This part pushes the used tip off a micropipette. Sizes in mm, heights from the nose's end with the part at rest; it slides 7 down.

- Tip: its collar, 5 across, ends at 5. Stay 1.5 clear at rest, then push it at least 4.
- Cone inside: 3.7 across at 8, 4.7 at 20, 5.5 at 36, 6.4 at 80.5, 9.4 at 90; 11 hexagon from 98.5; 14.2 flange from 110.
- At most 10 across up to 70.
- Handle: opens at 102.5, 17.9 wide inside, reaching 10.3 before and 15.2 behind the axis. A block closes it at 112.5, hollowed 10.6 wide from 7.2 behind.
- Pusher: an 8 wide bar ending at 103.7, 10.9 to 13.5 behind the axis, its front grooved 5.4 wide back to 11.9, presses with 20 N. Its eye, 4 wide, spans 110 to 113.4 and must also lift the part.
- Pulls off by hand; autoclaved at 121 °C.
- 50,000 yearly.

Polypropylene withstands the autoclave and lets a latch bend many times, so the sleeve is one PP moulding.

Its end has a 4.1 mm bore, which clears the nose by about 0.25 mm a side and still bears on the tip's 5 mm collar. The end rests 1.85 to 2 mm above the collar, and 7 mm of travel pushes the tip 5 mm.

The wall is 0.95 mm. That keeps the outside to 8.7 mm at a height of 79.5, with about 0.2 mm around the cone.

The top flares into a collar that slides in the handle with 0.2 mm of play. It is 9.5 mm high, so 2.5 mm still guides it at full travel. The push comes about 12 mm off the axis; tilting and jamming are to be tested.

A tongue hooks 1 mm into the pusher's eye. The barb's back slopes at 20°, so a firm pull should release it; the force is to be tested.

The part in CadQuery (millimetres):

```python
"""Ejector sleeve."""

import cadquery as cq
from math import radians, sqrt, tan

DRAFT = 0.6
TAPER = tan(radians(DRAFT))
SHUT_OFF = 3  # degrees of lean where the halves of a mould shut on each other
GATE_FLAT = 0.6  # the depth of a flat that keeps a gate's vestige off the next piece
PLAY = 0.2
FOOT = 102.5
BARREL_X, BARREL_R, HALF_WIDTH, FACET = -0.5, 11.2, 10.3, radians(17)
REAR_FOOT = 16.6
WALL = 1.6
WELD_STEP = 0.25
SLEEVE_END, KNEE, SLEEVE_WALL = 7, 79.5, 0.95
SLEEVE = [(d / 2, z) for d, z in ((6, SLEEVE_END), (7, 20), (7.8, 36), (8.7, KNEE), (16.5, FOOT))]
BAR_FRONT = 11.9
COLLAR_FLOOR, COLLAR_TOP, CATCH_Z = 103.7, 112, 110
LATCH_W, LATCH_T, LATCH_HEAD, LATCH_CATCH, LATCH_PLAY, LATCH_RAMP = 3.6, 2.2, 2.8, 1, 0.15, tan(radians(20))


def profile(*points):
    """A closed profile in the XZ plane, to be extruded."""
    return cq.Workplane("XZ").polyline(points).close()


def turned(points):
    """A solid turned about Z: an arc through the first three points, then straight lines."""
    return (
        cq.Workplane("XZ")
        .moveTo(*points[0])
        .threePointArc(points[1], points[2])
        .polyline([*points[3:], (0, points[-1][1]), (0, SLEEVE_END)], includeCurrent=True)
        .close()
        .revolve(360, (0, 0, 0), (0, 1, 0))
    )


def beyond(origin, normal):
    """A block on the side of a plane that its normal points to."""
    return cq.Workplane(cq.Plane(origin, (0, 1, 0), normal)).rect(60, 60).extrude(40)


def outline(z, inset, rear):
    """The handle's section: round front, flat sides, two facets and a bowed back at x = rear."""
    r, w, bow = BARREL_R - inset, HALF_WIDTH - inset, 1.1 - 0.2 * inset
    front = BARREL_X - sqrt(r * r - w * w)
    crease = BARREL_X + sqrt(BARREL_R**2 - HALF_WIDTH**2) - inset * tan(FACET / 2)
    y = w - (rear - bow - crease) * tan(FACET)
    section = (
        cq.Workplane("XY", origin=(0, 0, z))
        .moveTo(front, w)
        .threePointArc((BARREL_X - r, 0), (front, -w))
        .lineTo(crease, -w)
        .lineTo(rear - bow, -y)
        .threePointArc((rear, 0), (rear - bow, y))
        .lineTo(crease, w)
        .close()
    )
    return section.val().fillet2D(1, section.vertices(">X").vals())


def wall_at(z):
    return WALL + (z - FOOT) * TAPER


def room(z, gap=0, rear=REAR_FOOT):
    """The section inside the handle's lower half, less a gap."""
    return outline(z, wall_at(z) + gap, rear - wall_at(z) - gap)


def latch_wedge():
    """The sleeve's tongue together with the steel under its barb, which shuts off on the wedge's faces"""
    lean = (CATCH_Z - FOOT) * tan(radians(SHUT_OFF))
    front, back = BAR_FRONT - 0.25 - LATCH_T, BAR_FRONT + LATCH_CATCH + lean
    return (
        cq.Workplane("XY", origin=(0, 0, FOOT))
        .center((front + back) / 2, 0)
        .rect(back - front, LATCH_W + 2 * lean)
        .extrude(CATCH_Z + LATCH_HEAD - FOOT, taper=SHUT_OFF)
    )


def latch_steel():
    """The window under the sleeve's barb. The barb's back slopes, so that the sleeve pulls off by hand"""
    barb = CATCH_Z + LATCH_PLAY
    side = [(BAR_FRONT - 0.25, FOOT), (BAR_FRONT + 2, FOOT), (BAR_FRONT + 1, barb + LATCH_RAMP), (BAR_FRONT - 0.15, barb - 0.15 * LATCH_RAMP)]
    return latch_wedge().intersect(profile(*side).extrude(LATCH_W, both=True))


bore = [(r - SLEEVE_WALL, z) for r, z in SLEEVE[:-1]] + [(7.3, COLLAR_FLOOR)]
back, head = BAR_FRONT + LATCH_CATCH + 0.1, CATCH_Z + LATCH_HEAD
flat = BARREL_X - BARREL_R + WALL - WELD_STEP + PLAY + GATE_FLAT

# the collar's inside follows the gate's flat
hollow = cq.Workplane(
    obj=cq.Solid.makeLoft([outline(COLLAR_FLOOR, 2.55, 14.1), outline(COLLAR_TOP, 2.45, 14.2)], True)
).intersect(beyond((flat + SLEEVE_WALL, 0, COLLAR_FLOOR), (1, 0, TAPER)))

# the collar slides in the handle
collar = cq.Workplane(
    obj=cq.Solid.makeLoft([room(z, PLAY - WELD_STEP) for z in (FOOT, COLLAR_TOP)], True)
).intersect(beyond((flat, 0, FOOT), (1, 0, -TAPER)))  # the gate's flat

sleeve = (
    collar.union(turned(SLEEVE))
    .cut(turned(bore))
    .faces("<Z")
    .edges(cq.selectors.RadiusNthSelector(-1))
    .fillet(0.4)
    .cut(hollow)
    .union(latch_wedge())  # the tongue that hangs the sleeve on the pusher
    .cut(profile((back, CATCH_Z + 0.6), (back, head), (BAR_FRONT - 0.4, head)).extrude(LATCH_W, both=True))
    .cut(latch_steel())
)

result = sleeve
```
